A disinfection robot's peroxide reservoir, 96 mm wide and 98 mm deep, stands in this part and is lifted out by hand toward the front; a 0.28 kg dosing pump hangs underneath by two screws 66 mm apart, and the whole load is about 2.1 kg. From the centre of the reservoir's foot, two slotted posts, 30 mm square, stand 66 mm to each side with their front faces 23 mm ahead, and take M6 screws 25 mm below the foot; on the reservoir's rear wall sits a level sensor 24 mm wide and 30 mm high, centred 32 mm up, which misreads close to metal. Spilled peroxide and van journeys are normal, and 200 are needed a year.

Peroxide attacks zinc plating, so I use 3 mm stainless 304, passivated. One blank, laser cut and bent, gives tray and mounting ears together.

The tray is 84 mm wide and passes between the posts, which are 102 mm apart. Lips 45 mm high at front and back hold the reservoir with 1.5 mm of play at each end. The rear lip has a notch 52 mm wide, from 12 mm up, which keeps steel 14 mm from the sensor's sides and 5 mm below it.

Two ears fold down over the posts' front faces, with 6.6 mm holes. The strip that joins each ear to the tray is 13 x 3 mm and is the weakest place: half the load, 10 N at 38 mm, twists it to about 12 MPa. That leaves ample reserve for knocks in a van. Two M3 threads in the floor take the pump.

The part in CadQuery (millimetres):

```python
"""Cradle. z = 0 is the face that the reservoir stands on. Two ears lie on the posts' front faces."""

import cadquery as cq

POST = 30
POST_X = 66
POST_Y = 155
VESSEL_H = 205
TANK = (96, 98, VESSEL_H)
TANK_Y = -147
TANK_Z = 535
CRADLE_T = 3
CRADLE_HALF = 42
CRADLE_LIP = 45
CRADLE_SCREW_Z = TANK_Z - 25
UNITS = {
    "Converter": (74, 50, 32, 4), "Contactor": (48, 44, 62, 4), "Main fuse": (50, 20, 22, 4), "Drop sensor": (30, 13, 14, 3),
    "Control fuse": (36, 16, 22, 4), "Charge guard": (40, 26, 22, 4), "Safety controller": (80, 60, 30, 4), "Skirt junction": (50, 24, 22, 4),
    "Computer": (96, 80, 45, 4), "Wheel driver": (110, 70, 32, 4), "Radio": (60, 40, 20, 3), "Speaker": (50, 34, 24, 3), "Gyro": (30, 20, 10, 3),
    "Dust sensor": (50, 38, 21, 3), "Peroxide sensor": (30, 30, 20, 3), "Humidity sensor": (24, 16, 10, 3), "Presence radar": (24, 20, 10, 3),
    "Ballast": (130, 38, 24, 3), "Single ballast": (130, 38, 24, 3), "Dosing pump": (56, 44, 48, 3), "Chain plug": (36, 18, 16, 3),
    "Brake reserve": (110, 50, 28, 4), "Brake relay": (50, 34, 26, 4),
}
SIDES = (1, -1)
CLEAR = {3: 3.4, 4: 4.5, 5: 5.5, 6: 6.6, 8: 9}  # ISO 273 medium


def both(points):
    """Points and their mirror images across x = 0."""
    return [(s * x, y) for x, y in points for s in SIDES]


def ears(unit):
    """The two fixing holes of a cased unit."""
    return both([(UNITS[unit][0] / 2 + 5, 0)])


CRADLE_END = TANK[1] / 2 + 1.5 + CRADLE_T

end, face = CRADLE_END, -POST_Y - POST / 2 - TANK_Y - CRADLE_T

inside = (
    cq.Workplane("XY")
    .box(2 * CRADLE_HALF, 2 * (end - CRADLE_T), CRADLE_LIP, centered=(True, True, False))
    .edges("|X and <Z")
    .fillet(CRADLE_T)
)
part = (
    cq.Workplane("XY", origin=(0, 0, -CRADLE_T))
    .box(2 * CRADLE_HALF, 2 * end, CRADLE_LIP + CRADLE_T, centered=(True, True, False))
    .edges("|X and <Z")
    .fillet(2 * CRADLE_T)
    .cut(inside)
)

strip = cq.Workplane("XY").center(0, face - 12.5).rect(2 * POST_X, 13).extrude(-CRADLE_T)
part = part.union(strip)

for side in SIDES:
    ear = (
        cq.Workplane("YZ", origin=(side * POST_X, 0, 0))
        .moveTo(face - 19, -CRADLE_T)
        .lineTo(face - CRADLE_T, -CRADLE_T)
        .tangentArcPoint((CRADLE_T, -CRADLE_T))
        .lineTo(face, -38)
        .lineTo(face + CRADLE_T, -38)
        .lineTo(face + CRADLE_T, -2 * CRADLE_T)
        .tangentArcPoint((-2 * CRADLE_T, 2 * CRADLE_T))
        .lineTo(face - 19, 0)
        .close()
        .extrude(13, both=True)
    )
    part = part.union(ear)

# keeps the steel away from the level sensor
window = (
    cq.Workplane("XZ", origin=(0, end, 0))
    .center(0, (12 + CRADLE_LIP + 5) / 2)
    .rect(2 * 26, CRADLE_LIP + 5 - 12)
    .extrude(CRADLE_T)
    .edges("|Y")
    .fillet(4)
)
post_holes = (
    cq.Workplane("XZ", origin=(0, face, 0))
    .pushPoints(both([(POST_X, CRADLE_SCREW_Z - TANK_Z)]))
    .circle(CLEAR[6] / 2)
    .extrude(-CRADLE_T)
)
pump_holes = cq.Workplane("XY").pushPoints(ears("Dosing pump")).circle(3 / 2).extrude(-CRADLE_T)

result = part.cut(window).cut(post_holes).cut(pump_holes)
```
